- Middle hinge of a drone's aileron, 378 mm long, which is also held at both ends. It stops the aileron from bowing.
- Two per aircraft, 300 a year.
- Datum: the hinge axis.
- Pin: a 2 mm steel wire, pushed through from one end after the bracket is in place. Close holes at the inner end set its line; up to 0.15 mm of play all round is welcome here.
- Wing side: a 3 mm plywood web, its rear face about 7.2 mm ahead of the axis. A small slot can be cut in it.
- Aileron side: a slot 3.2 mm wide, reaching 3.8 mm behind the axis.
- Motion: 20 degrees each way, many small strokes.
- Load: about 5 N across the pin.
- Damp air, no lubrication.

Five newtons need little section; the slot in the aileron and the long pin set the shape. I cut the bracket from 2 mm phenolic laminate, which leaves 0.6 mm on each side in the slot. It is stiff, wears well on steel and does not swell like wood.

The eye has a 3 mm radius, so it stays 0.8 mm clear of the slot's end. Its hole is 2.3 mm: the pin finds its way through, and the middle hinge does not fight the two end ones. It is drilled in a jig after laser cutting, for a straight bearing wall, and 1.85 mm of laminate remains round it.

Towards the web the bracket widens to 8 mm and ends in a shoulder, then in a tongue 4 mm high and 3 mm long. The tongue fills the web's thickness, and the shoulder sets the distance to the hinge axis while the glue cures.

CAD program (CadQuery, mm):

```python
"""Hinge bracket. The aileron's middle hinge."""

import math
import cadquery as cq

BOND = 0.15
GAP = 0.3
WING_FOIL = (0.13, 0.02, 0.95)  # thickness, camber, half the trailing edge
ROOT_Y = 90
BREAK_Y = 408
TIP_Y = 1100
WING_ROWS = [(ROOT_Y, 0, 250, 0), (BREAK_Y, -4, 232, 0), (TIP_Y, -15, 140, 0)]
SPIGOT = 10
RIB_T = 3
AILERON_Y, AILERON_X, AILERON_Z = (724, 1099), (136, 90), 2.4
AILERON_SWEEP = math.degrees(math.atan2(AILERON_X[0] - AILERON_X[1], AILERON_Y[1] - AILERON_Y[0]))
AILERON = cq.Location((AILERON_X[0], AILERON_Y[0], AILERON_Z), (0, 0, 1), AILERON_SWEEP)
SERVO_RIB_Y = (712, 722)
HORN_T = 2
BRACKET_EYE = 3
PIN_D = 2


def foil_height(chord, foil, s, side):
    thick, camber, edge = foil
    half = 5 * thick * chord * (0.2969 * math.sqrt(s) - 0.126 * s - 0.3516 * s ** 2 + 0.2843 * s ** 3 - 0.1036 * s ** 4) + edge * s
    return 4 * camber * chord * s * (1 - s) + side * half


def row_at(rows, y):
    a, b = next((pair for pair in zip(rows, rows[1:]) if y <= pair[1][0]), rows[-2:])
    return tuple(p + (q - p) * (y - a[0]) / (b[0] - a[0]) for p, q in zip(a, b))


def wing_rows(*ys):
    return [row_at(WING_ROWS, y) for y in ys]


def hinge_station(row, foil, x, z=0):
    """y, hinge x, hinge z, nose radius, trailing edge."""
    y, lead, chord, _ = row
    s = (x - lead) / chord
    return y, x, z, (foil_height(chord, foil, s, 1) - foil_height(chord, foil, s, -1)) / 2 - 0.1, lead + chord


def between(a, b, y):
    return row_at([a, b], y)


AILERON_ENDS = [hinge_station(row, WING_FOIL, x, AILERON_Z) for row, x in zip(wing_rows(*AILERON_Y), AILERON_X)]
AILERON_LENGTH = math.hypot(AILERON_Y[1] - AILERON_Y[0], AILERON_X[1] - AILERON_X[0])
AILERON_MIDDLE = round(AILERON_LENGTH / 2)


def web_front(y):
    """x of the aileron web's front face."""
    station = between(*AILERON_ENDS, y)
    return station[1] - station[3] - 1.2 - RIB_T


WEB_Y = (SERVO_RIB_Y[1] + 1, TIP_Y - SPIGOT - 1)
WEB_RUN = cq.Vector(web_front(WEB_Y[1]) - web_front(WEB_Y[0]), WEB_Y[1] - WEB_Y[0], 0)
WEB = cq.Plane((web_front(WEB_Y[0]) + RIB_T / 2, WEB_Y[0], 0), xDir=WEB_RUN, normal=WEB_RUN.cross(cq.Vector(0, 0, 1)))
BRACKET, BRACKET_TONGUE = AILERON * cq.Location((0, AILERON_MIDDLE, 0)), 4

bracket_position = cq.Vector(*BRACKET.toTuple()[0])
shoulder, half = BOND + RIB_T / 2 - abs(WEB.toLocalCoords(bracket_position).z), BRACKET_TONGUE / 2
bracket = (
    cq.Workplane("XZ")
    .moveTo(0, -BRACKET_EYE)
    .threePointArc((BRACKET_EYE, 0), (0, BRACKET_EYE))
    .lineTo(shoulder, half + 2)
    .lineTo(shoulder, half)
    .lineTo(shoulder - RIB_T, half)
    .lineTo(shoulder - RIB_T, -half)
    .lineTo(shoulder, -half)
    .lineTo(shoulder, -half - 2)
    .close()
    .moveTo(0, 0)
    .circle((PIN_D + GAP) / 2)
    .extrude(HORN_T / 2, both=True)
)

result = bracket
```
